- Turning centre of a recessed case latch. The user's half turn on a folding wing becomes the stroke of a hook slide.
- Datum: underside of the latch body's top plate, on the turning axis.
- The plate has a 15.2 mm hole. Above it sit a spring washer and a shim with a 15.06 mm bore; the washer pulls the cam up against the plate with 35 N.
- The slide's upper face is 1.7 mm below the datum. It has a cross slot for a 3 mm spring pin, 8 mm long, which this part must carry. The slot's end stops the pin 0.8 mm past the centre line.
- The wing hangs on a 3 mm spring pin that crosses the axis 5.7 mm above the datum. When shut, this pin lies square to the slide's path.
- Stroke at least 8 mm. A pull of 210 N must not turn the latch back.
- For dry use, 6,000 a year.

This is a round part with two pin holes, so it is turned from free-cutting steel 11SMnPb30, drilled and zinc plated.

The hub is 15 mm in diameter, to run in the plate's hole and take the shim. Below the plate a flange of 18 mm, 1.5 thick, stops the cam from being pulled through and leaves 0.2 mm over the slide. The hub ends 9.3 mm above the datum, with a 0.5 mm chamfer for threading on washer, shim and wing.

The slide's pin sits 4.5 mm off the axis. The slot stops it 0.8 mm past centre, which is 10 degrees, so a pull on the hook only presses it harder against the stop. The stroke is 4.5 x (1 + cos 10°) = 8.9 mm. The pin's hole is turned by the same 10 degrees from square to the cross hole, so that the wing lies straight when shut. It is 4.7 mm deep and ends 1 mm short of the cross hole.

The model, in FreeCAD:

```python
"""Latch cam. Z runs up the turning axis; the datum, the underside of the body's top plate, lies at z = BODY_Z = 4.2."""

import FreeCAD as App
import Part
from FreeCAD import Vector

SHEET = 1.2
PIN_D = 3
CHAMFER = 0.5
CAM_D = 18
CAM_Z = 2.7
CAM_T = 1.5
CAM_TOP = 13.5
HUB_D = 15
THROW = 4.5
OVER_CENTRE = 10
CRANK_IN = 4.5
PLAY = 0.2
WAVE_H = 0.9
SHIM = (21, 15.06, 0.5)  # DIN 988, between the wave washer and the wing's knuckles
BODY_Z = CAM_Z + CAM_T
WING_T = 1.5
KNUCKLE_R = (PIN_D + PLAY) / 2
WING_Z = BODY_Z + SHEET + WAVE_H + SHIM[2] + WING_T + KNUCKLE_R

hub = Part.makeCylinder(HUB_D / 2, CAM_TOP - CAM_Z, Vector(0, 0, CAM_Z))
top_edges = [e for e in hub.Edges if e.CenterOfMass.z > CAM_TOP - CHAMFER]
hub = hub.makeChamfer(CHAMFER, top_edges)

cam = Part.makeCylinder(CAM_D / 2, CAM_T, Vector(0, 0, CAM_Z))
cam = cam.fuse(hub).removeSplitter()

wing_pin = Part.makeCylinder(
    PIN_D / 2, CAM_D, Vector(-CAM_D / 2, 0, WING_Z), Vector(1, 0, 0)
)
crank = Part.makeCylinder(PIN_D / 2, CRANK_IN + PLAY, Vector(0, -THROW, CAM_Z))
crank = crank.rotated(Vector(0, 0, 0), Vector(0, 0, 1), -OVER_CENTRE)

result = cam.cut(wing_pin).cut(crank).removeSplitter()
Part.show(result)
```
